Each drive wheel of a serving robot runs in a housing. The cap closes its outer side and carries the bearing for the axle's end. 24 are needed a year.

Datum: the axle, at the housing's outer face; y up, z outward.
- Housing: 113 mm wide, its top 56.5 mm above the axle. M4 threads at (±44, 44); 5 mm pegs, 4 mm high, at (±51, 32). Printed, so these distances may be out by some tenths.
- Floor plate: 22 mm below the axle, with M4 screws from below at x = ±44, z = 5.5.
- Axle end: 7.98 mm.
- Bearing: self-aligning, flange 48 x 27 x 4 mm with two 5 mm holes 37 mm apart; 12 mm deep in all.
- The robot's wall stands at z = 19.
- Load: 180 N upward on the bearing.
- The axle must not be forced out of line with the gearbox.

A 12 mm bearing in front of a wall at z = 19 can be seated 7 mm out at most. I seat it on a 6 mm web, which leaves 1 mm.

Printed distances vary, so the cap doesn't fix the bearing's place. Its pocket is 4 mm larger than the flange each way, and the axle passes an 11 mm hole. The bearing slides on, finds its own centre within the play of its 5 mm holes, and is then screwed to two M4 inserts.

The cap is 11 mm thick, enough for the inserts in its foot, which tie it to the floor plate. One peg enters a round hole and the other a slot, and the two upper screws have 4.8 mm holes, so an error in spacing does no harm.

Printed in PETG with its inner face down, it carries the 180 N within its layers.

The model, in CadQuery:

```python
"""Bearing cap. The origin is on the axle, y up and z outward; the housing's outer face, the brief's datum, is at z = 55."""

import cadquery as cq

M4_COARSE = 4.8
M4_INSERT = 5.6
INSERT_DEPTH = 11
PEG_HOLE = 5.3
PEG_HEIGHT = 4
PEG_SLOT = 7                                 # of two pegs, the second enters a slot
CLEARANCE = 20
FLOOR = 8
WHEEL = 100
AXLE_Z = WHEEL / 2
HOOD_OUT = 56.5
HOOD_FOOT = CLEARANCE + FLOOR - AXLE_Z
HOOD_SCREW = 44
CAP_SCREW = 44
MOUNT_LONG, CAP, CAP_WEB, CAP_PEG = 55, 11, 6, (51, 32)
HUB_STUB = 7.98
KFL = (48, 27, 4)
KFL_PITCH = 37

KFL_SCREWS = [(KFL_PITCH / 2, 0), (-KFL_PITCH / 2, 0)]

face = MOUNT_LONG + CAP
inner = cq.Workplane("XY", origin=(0, 0, MOUNT_LONG))
outer = cq.Workplane("XY", origin=(0, 0, face))
foot = cq.Workplane("XZ", origin=(0, HOOD_FOOT, 0))      # sketch x, z; depth along -y

cap = (
    inner.center(0, (HOOD_OUT + HOOD_FOOT) / 2)
    .rect(2 * HOOD_OUT, HOOD_OUT - HOOD_FOOT)
    .extrude(CAP)
    .edges("|Z and >Y")
    .fillet(14)
    .faces(">Z")
    .edges("not <Y")
    .chamfer(2)
)

# the flange bearing floats in this pocket until the axle's end has centred it, and is then screwed down
pocket = cq.Sketch().rect(KFL[0] + 4, KFL[1] + 4).vertices().fillet(10)
cap = cap.copyWorkplane(outer).placeSketch(pocket).cutBlind(CAP_WEB - CAP)

cap = cap.copyWorkplane(outer).hole(HUB_STUB + 3)
cap = cap.copyWorkplane(outer).pushPoints(KFL_SCREWS).hole(M4_INSERT)

# a hole for the first of two pegs, and for the second a slot that points at the first
cap = (
    cap.copyWorkplane(inner)
    .pushPoints([CAP_PEG])
    .circle(PEG_HOLE / 2)
    .cutBlind(PEG_HEIGHT + 1)
)
cap = (
    cap.copyWorkplane(inner)
    .pushPoints([(-CAP_PEG[0], CAP_PEG[1])])
    .slot2D(PEG_SLOT, PEG_HOLE)
    .cutBlind(PEG_HEIGHT + 1)
)

cap = (
    cap.copyWorkplane(outer)
    .pushPoints([(CAP_SCREW, CAP_SCREW), (-CAP_SCREW, CAP_SCREW)])
    .hole(M4_COARSE)
)
cap = (
    cap.copyWorkplane(foot)
    .pushPoints([(side * HOOD_SCREW, MOUNT_LONG + CAP / 2) for side in (1, -1)])
    .circle(M4_INSERT / 2)
    .cutBlind(-INSERT_DEPTH)
)

result = cap
```
